- The wiring of a camera pedestal runs in a ring inside its round cover. This upright holds it at one of eleven places, about 190 mm apart.
- Datum: the top of a 15 mm aluminium base plate, which may be drilled and tapped.
- The leads are 3 to 7 mm thick. They pass at a radius of 368 mm, at any height from 15 to 273 mm, and are tied on by hand.
- Room: out to 380 mm radius and up to 285 mm above the plate. The cover is lowered over it.
- Someone may tug a lead with 20 N at the top.
- No sharp edges against the leads.
- 110 a year.

At 110 a year a laser-cut strip with one bend is the plain answer: 5052-H32 sheet, 32 mm wide and 270 mm high, deburred for the leads' sake.

Seven 6 mm holes, 40 mm apart from 20 mm upward, take cable ties, so a lead finds a hole near any height.

The tug sets the thickness. At the lowest hole 26 mm of width is left, and the moment is 20 N × 253 mm = 5.1 N m. In 3 mm sheet that makes about 130 MPa, below the yield of about 190 MPa. In 2 mm sheet it would be 292 MPa, and the bar would stay bent. An inward tug loads the foot harder still, across its two screw holes: 21 mm of width is left there, and the moment is 20 N × 273 mm = 5.5 N m. That makes at most about 173 MPa in 3 mm sheet. Typical sheet stays below its yield there, but H32 is only sure to have about 160 MPa. Even then just the skin of the foot yields, as a flat section gives way only at one and a half times the yield, 240 MPa, and the bar springs back but for a hair.

The 26 mm foot points inward, under the leads, and keeps clear of the cover. Two M5 screws hold it, 16 mm from the outer face of the upright, so their heads stand clear of the bend.

The model, in FreeCAD:

```python
"""Tie bar.

y is the height above the base plate. z points inward, from the upright's outer face at a radius of 375 mm.
"""

import math

import FreeCAD as App
import Part
from FreeCAD import Vector

CLEAR = {3: 3.4, 4: 4.5, 5: 5.5, 6: 6.6, 8: 9}
SHEET_T, FOOT_SCREW = 2, 16  # a foot's screws stand at least so far from its wall
TIE_BAR = (32, 270, 26, 3)
TIE_HOLE_D = 6
TIE_HOLE_Y = range(20, 270, 40)


def grid(xs, ys, z=0):
    return [Vector(x, y, z) for y in ys for x in xs]


def both(size):
    return (-size, size)


def on_foot(xs, sheet):
    """The screws in the foot of a bent bracket."""
    return [Vector(x, sheet, max(FOOT_SCREW, 4 * sheet)) for x in xs]


def foot_holes(width, sheet=SHEET_T):
    return on_foot(both(width / 2 - 10), sheet)


TIE_FOOT_HOLES = foot_holes(TIE_BAR[0], TIE_BAR[3])


def drill(part, points, d, depth, direction):
    return part.cut([Part.makeCylinder(d / 2, depth, p, direction) for p in points])


def angle_sheet(width, height, foot, t, r=None):
    """A wall on the XY plane, with a foot bent up at y = 0; the inside radius is r, or one thickness."""
    r = r or t
    x = -width / 2
    c = r + t  # centre of the bend, in y and z

    def line(a, b):
        return Part.LineSegment(Vector(x, *a), Vector(x, *b)).toShape()

    def bend(a, radius, b):
        m = c - radius * math.sqrt(0.5)
        return Part.Arc(Vector(x, *a), Vector(x, m, m), Vector(x, *b)).toShape()

    section = Part.Wire([
        line((c, 0), (height, 0)),
        line((height, 0), (height, t)),
        line((height, t), (c, t)),
        bend((c, t), r, (t, c)),
        line((t, c), (t, foot)),
        line((t, foot), (0, foot)),
        line((0, foot), (0, c)),
        bend((0, c), r + t, (c, 0)),
    ])
    return Part.Face(section).extrude(Vector(width, 0, 0))


def tie_bar(width):
    """An upright to which the ring main is tied."""
    t = TIE_BAR[3]
    bar = angle_sheet(width, *TIE_BAR[1:])
    bar = drill(bar, TIE_FOOT_HOLES, CLEAR[5], t, Vector(0, -1, 0))
    return drill(bar, grid([0], TIE_HOLE_Y, t), TIE_HOLE_D, t, Vector(0, 0, -1))


result = tie_bar(TIE_BAR[0])
Part.show(result)
```
